A short shaft takes the drive from a belt pulley to a mitre gear in a robot's wrist. Positions run along the shaft from the point where the gear axes cross.

- Mitre gear: bore 10, 3 mm keyway, back face at 32, with a 0.5 mm shim behind it to set the mesh. The gear's hub starts at 14.5. It has 24 teeth of module 1.5 with a 35° spiral; the middle of their length lies 15.3 from the shaft's axis and at 15.3 along it. An M4 set screw in the hub presses on the key and keeps the gear on.
- Two bearings, 15 x 28 x 7, at 40 to 47 and 59 to 66, in a fixed housing. Their outer rings slide in, each against one side of a rib from 47 to 59. Their inner rings end at Ø18.9.
- Pulley: bore 14, 5 mm keyway, from 70 to about 88, kept on by an M4 set screw that presses on its key.
- The shaft must be held both ways along its axis.
- Torque: 3.8 N m peak, reversing, at more than 5,000 rpm.
- Gear end in grease, pulley end dry.
- Quantity: 500 a year.

All diameters fall away from one shoulder, so the shaft is turned from C45 bar in collets, one end after the other, and two keyways are milled.

The shoulder is 18 mm across, from 32.5 to 40. One side backs the shim and gear. The other stops the first bearing and stays inside its 18.9 mm inner ring. A circlip groove at 66, Ø14.3, locks the second bearing, so the shaft cannot move either way.

The bearing length is 12 µm over 15 mm for a press fit. The gear and pulley seats are 20 µm under size, so both slide on and can be taken off.

The thinnest driven section is the 10 mm gear seat, of which the keyway leaves 8.2 mm: 16 x 3,800 / (π x 8.2³) = 35 MPa. The 3 x 10 key bears about 90 MPa there.

The gear also overhangs the first bearing. At peak torque its teeth take 3,800 / 15.3 = 248 N, some 17 mm beyond the shoulder. With the spiral's side and end thrust, that bends the shaft there by about 6 N m: 32 x 6,000 / (π x 10³) = 61 MPa, reversed at every turn. The sharp corner about doubles it, to 120 MPa, where C45 stands some 250 MPa in rotating bending. C45 carries all three without hardening.

The model, in CadQuery:

```python
"""Bevel shaft."""

import cadquery as cq

FORK_Y = 66
PULLEY_Z = 4
MITRE_BACK = 32
SHIM_T = 0.5
GRIP = 0.006  # a bearing's interference on its journal, by radius; every outer ring slides into an H7 seat


BEVEL_SHAFT = [(0, 14), (4.5, 14), (4.99, 14.5), (4.99, MITRE_BACK + SHIM_T), (9, MITRE_BACK + SHIM_T), (9, 40), (7.5 + GRIP, 40), (7.5 + GRIP, FORK_Y + PULLEY_Z), (6.99, FORK_Y + PULLEY_Z), (6.99, FORK_Y + 21.5), (6.5, FORK_Y + 22), (0, FORK_Y + 22)]
CIRCLIP_GROOVE = (14.3, FORK_Y, 1.1)  # DIN 471 for a shaft of 15: diameter, start, width
BEVEL_KEYS = [(3, 10, 5, 25), (5, 12, 7, FORK_Y + 11)]  # DIN 6885 A: width, length, shaft's radius, middle


def key_at(width, length, r, z):
    """Where a parallel key lies in its shaft: three fifths of it are sunk."""
    return cq.Plane(origin=(r - 0.6 * width, 0, z), xDir=(0, 0, 1), normal=(1, 0, 0))


def groove(d, z, width):
    return cq.Workplane("XY", origin=(0, 0, z)).circle(d / 2 + 3).circle(d / 2).extrude(width)


shaft = cq.Workplane("XZ").polyline(BEVEL_SHAFT).close().revolve(360, (0, 0, 0), (0, 1, 0))
shaft = shaft.cut(groove(*CIRCLIP_GROOVE))
for key in BEVEL_KEYS:
    width, length = key[:2]
    shaft = shaft.cut(cq.Workplane(key_at(*key)).slot2D(length, width).extrude(width))

result = shaft
```
